- Bottom and long sides of the tub of a hand-cranked meat mixer, for 15 kg batches.
- Datum: the paddle's axis, which is also the axis that the tub tips about.
- The blades sweep a radius of 126 mm and should pass the bottom closely.
- Two flat end walls close it, 330 mm apart over their outsides. Their top rims stand out 15 mm.
- A loose lid lies on top, 187.5 mm above the axis. Inside its skirts it measures 363 x 297 mm.
- Tipped by 90 degrees, the tub's side comes to rest on a round rod, whose top lies 132 mm below the axis and whose centre is 95.5 mm to the side of it, toward the tub's mouth.
- Two fins will be welded inside, and must not find a slack wall.
- Raw meat, salt and brushing: no crevices, no sharp edges.
- 2,000 a year, with no press for deep drawing.

Without a drawing press, the smoothest tub is one sheet bent to a U, so that the only seams are at the end walls. I use 1.52 mm 304, laser-cut, folded, rolled and brushed.

The outside radius is 132 mm, to meet the rod when tipped. Inside that leaves 130.5 mm, about 4 mm beyond the blades. The sides rise straight from the axis, and the rolled half below is the stiffer place for the fins.

Both top edges fold outward into flat rims, 294 mm wide over all. They stiffen the long sides and carry the lid, and brushing takes the sharpness off their cut edges. The folds are made before rolling, while the blank is still flat.

The rims are 360 mm long, 15 mm past each end wall, so they close the corners beside the end walls' own rims. The lid has about 1.5 mm of play all round. The rims' free corners have a 5 mm radius.

The part in FreeCAD (millimetres):

```python
"""Tub wrap."""

import math

import FreeCAD as App
import Part
from FreeCAD import Vector

TUB_T = 1.52
AXIS_Z, RIM_Z, TUB_R, TUB_L, RIM_W = 208, 395.5, 132, 330, 15
TUB_RISE, TUB_IN_R = RIM_Z - AXIS_Z, TUB_R - TUB_T
LID_CORNER = 5

# Centre of the square bend between the wall and the rim
BEND_X, BEND_Z = TUB_IN_R + 2 * TUB_T, TUB_RISE - 2 * TUB_T
C45 = math.sqrt(0.5)


def point(x, z):
    return Vector(x, -TUB_L / 2, z)


def line(a, b):
    return Part.LineSegment(point(*a), point(*b)).toShape()


def arc(a, b, c):
    return Part.Arc(point(*a), point(*b), point(*c)).toShape()


def side(s):
    """One side of the trough, with its bend, from the inside to the outside."""
    return [
        line((s * TUB_IN_R, 0), (s * TUB_IN_R, BEND_Z)),
        arc(
            (s * TUB_IN_R, BEND_Z),
            (s * (BEND_X - 2 * TUB_T * C45), BEND_Z + 2 * TUB_T * C45),
            (s * BEND_X, TUB_RISE),
        ),
        line((s * BEND_X, TUB_RISE), (s * BEND_X, TUB_RISE - TUB_T)),
        arc(
            (s * BEND_X, TUB_RISE - TUB_T),
            (s * (BEND_X - TUB_T * C45), BEND_Z + TUB_T * C45),
            (s * TUB_R, BEND_Z),
        ),
        line((s * TUB_R, BEND_Z), (s * TUB_R, 0)),
    ]


# Both sides, joined by the round bottom
outer = arc((TUB_R, 0), (0, -TUB_R), (-TUB_R, 0))
inner = arc((-TUB_IN_R, 0), (0, -TUB_IN_R), (TUB_IN_R, 0))
profile = Part.Wire(side(1) + [outer] + side(-1)[::-1] + [inner])
wall = Part.Face(profile).extrude(Vector(0, TUB_L, 0))

# The rim is longer than the trough by its own width at each end
rim = Part.makeBox(
    RIM_W - TUB_T,
    TUB_L + 2 * RIM_W,
    TUB_T,
    Vector(BEND_X, -TUB_L / 2 - RIM_W, TUB_RISE - TUB_T),
)
corners = [
    e
    for e in rim.Edges
    if e.BoundBox.ZLength > TUB_T / 2 and e.BoundBox.XMin > BEND_X + LID_CORNER
]
rim = rim.makeFillet(LID_CORNER, corners)
other_rim = rim.mirror(Vector(0, 0, 0), Vector(1, 0, 0))

result = wall.multiFuse([rim, other_rim]).removeSplitter()
Part.show(result)
```
